A warehouse robot's welded frame needs a front cross wall that holds the battery back in a hard stop and carries the front cover's two screws. In mm from the floor under the axle's middle (x right, y rearward, z up): the wall stands on the base plate at z 32 and closes the ends of two side walls at y -203, whose outer faces are at x ±166. The cover's seats are at z 170, with M6 screws at x ±158, y -256, and may be leaned on with 200 N each. The 10 kg battery bears on the wall's rear face through a foam pad, 80 wide, from z 125 to 143. Two castors swivel about x ±125, y -263; their wheels are 75 x 25 with 20 trail, and rise 11 with the suspension. The frame is painted and used indoors, at 400 robots a year.

The castors decide the outline. A trailing wheel reaches back to -263 + 20 + 37.5 = y -205.5, which is 3.5 mm into a 6 mm wall whose front face is at y -209. Two arches, 56 mm wide and up to z 80, let the wheels swing through.

The wall is laser-cut from 6 mm S235. The cover's seats are two tabs at its upper corners, folded forward on one line, so one stroke of the press makes both. Each is 24 mm wide. Leaning on a screw gives 200 x 47 = 9.4 Nm at the wall, or 9,400 / 144 = 65 MPa.

Between the tabs the wall ends at z 146. A window 144 x 64 saves 0.4 kg and leaves a band from z 122 to 146 for the battery's pad. The M6 threads are tapped after welding, in a jig on the base plate, because the weld would pull them out of place.

The part in build123d (millimetres):

```python
"""Front web."""

from build123d import *

BODY_L = 684
SHELF_Z = 173
DECK_Z = 212
WALL = 3
SHELF_SCREW = (158, -256)
BASE_Z, BASE_T, WEB_T, BEND_R = 26, 6, 6, 6
FLOOR = BASE_Z + BASE_T
SIDE_X = 160
FRONT_Y = -203
FRONT_TOP = 146
WINDOW_FOOT = 58
WINDOW_TOP = 122
FRONT_CASTER = (125, -263)
CASTER_D = 75
X, Y, Z = Vector(1, 0, 0), Vector(0, 1, 0), Vector(0, 0, 1)
SIDES = (-1, 1)
ADD = Mode.ADD
CUT = Mode.SUBTRACT
SECTION = {"x": Plane.YZ, "y": Plane.XZ, "z": Plane.XY}


def outline(corners, plane=Plane.XY):
    """A sketch from corners (u, v) or (u, v, radius)."""
    with BuildSketch(mode=Mode.PRIVATE) as sketch:
        Polygon(*[c[:2] for c in corners], align=None)
        for u, v, radius in (c for c in corners if len(c) > 2 and c[2]):
            fillet(sketch.vertices().sort_by_distance((u, v, 0))[0], radius)
    return plane * sketch.sketch


def oblong(u0, u1, v0, v1, radius=0):
    return [(u0, v0, radius), (u1, v0, radius), (u1, v1, radius), (u0, v1, radius)]


def prism(axis, corners, start, end, mode=ADD):
    """Extrudes an outline along x (corners in y, z), y (x, z) or z (x, y)."""
    way = {"x": X, "y": Y, "z": Z}[axis]
    extrude(outline(corners, SECTION[axis]).moved(Location(way * start)), amount=end - start, dir=way, mode=mode)


def rounds(points, way, d, length, mode=ADD):
    with Locations(*[Plane(p, z_dir=way) for p in points]):
        Cylinder(d / 2, length, align=(Align.CENTER, Align.CENTER, Align.MIN), mode=mode)


def holes(points, way, d, depth):
    rounds(points, way, d, depth, CUT)


def folded(axis, path, t, radius, start, end):
    """Sheet along a path with square bends. The path is one face; the metal lies to its left."""
    points = [Vector(*p) for p in path]
    ways = [(b - a).normalized() for a, b in zip(points, points[1:])]
    left = [Vector(-w.Y, w.X) * t for w in ways]
    inner = [None, *[a.cross(b).Z < 0 for a, b in zip(ways, ways[1:])], None]
    far = [points[0] + left[0], *[p + a + b for p, a, b in zip(points[1:], left, left[1:])], points[-1] + left[-1]]
    near_side = [(p.X, p.Y, 0 if k is None else radius + t * (not k)) for p, k in zip(points, inner)]
    far_side = [(p.X, p.Y, 0 if k is None else radius + t * k) for p, k in zip(far, inner)]
    prism(axis, near_side + far_side[::-1], start, end)


def mirrored(x, y, z):
    return [(s * x, y, z) for s in SIDES]


under_shelf, tab_in, tab_out = SHELF_Z - WALL, SHELF_SCREW[0] - 16, SIDE_X + WEB_T
with BuildPart() as part:
    folded("x", [(SHELF_SCREW[1] - 12, under_shelf - WEB_T), (FRONT_Y - WEB_T, under_shelf - WEB_T), (FRONT_Y - WEB_T, FLOOR)], WEB_T, BEND_R, -tab_out, tab_out)
    prism("y", oblong(-tab_in, tab_in, FRONT_TOP, DECK_Z, 6), -BODY_L, 0, CUT)
    prism("y", oblong(-72, 72, WINDOW_FOOT, WINDOW_TOP, 15), -BODY_L, 0, CUT)
    for s in SIDES:  # the castors swivel through these arches
        prism("y", oblong(s * FRONT_CASTER[0] - 28, s * FRONT_CASTER[0] + 28, 0, CASTER_D + 5, 15), -BODY_L, 0, CUT)
    holes(mirrored(*SHELF_SCREW, under_shelf), -Z, 6, WEB_T)

result = part.part
```
